- Pivot at the foot of a couch's mattress support, which tilts by up to 2.2°.
- Datum: middle of the couch; distances are to either side.
- Two stainless pillow-block bearings, bore 12 mm, inner rings 16 mm wide, centred at 195 mm.
- Two lugs of the mattress support, 12 mm thick, centred at 211 mm, bore 11.98 mm. They must turn with the axle.
- Side rails limit the room to 260 mm.
- Load: a 210 kg patient sitting on the corner, 305 mm out, puts 2.06 × (305 + 211)/422 = 2.5 kN on the near lug.
- Wiped with disinfectant; no upkeep.
- 40 a year.

The lugs sit outside the bearings, so the axle bends between the two: 2.5 kN × 16 mm = 40 N·m. On a 12 mm round that gives 40,000/170 = 235 MPa. Hardened 420 stainless carries this well and withstands the cleaning.

One axle runs right through, 436 mm long, instead of two stubs. It keeps both bearings and both lugs on one line, and it ends 1 mm outside each lug.

The bar is sawn, hardened and ground to 12.01 mm along its whole length. That is a light press in the bearing rings and 0.03 mm of interference in the lugs, so they turn with it without keys or pins. A 1 mm chamfer at each end leads it into the bores. There are no steps or grooves to raise the stress.

The part in build123d (millimetres):

```python
"""Tilt axle: a plain round bar with a lead-in at both ends. It lies along z, which runs across the couch, from one end at z = 0; the middle of the couch is at z = 218."""

from build123d import *

TILT_AXLE = (12, 436)
SHAFT_CHAMFER = 1
RACE_TIGHT = 0.01
LOW = (Align.CENTER, Align.CENTER, Align.MIN)
d = TILT_AXLE[0] + RACE_TIGHT
length = TILT_AXLE[1]
lead = SHAFT_CHAMFER
bore = 0

with BuildPart() as dowel:
    Cylinder(d / 2, length, align=LOW)
    chamfer(dowel.edges().filter_by(GeomType.CIRCLE), lead or d / 10)
    if bore:
        Hole(bore / 2)

result = dowel.part
```
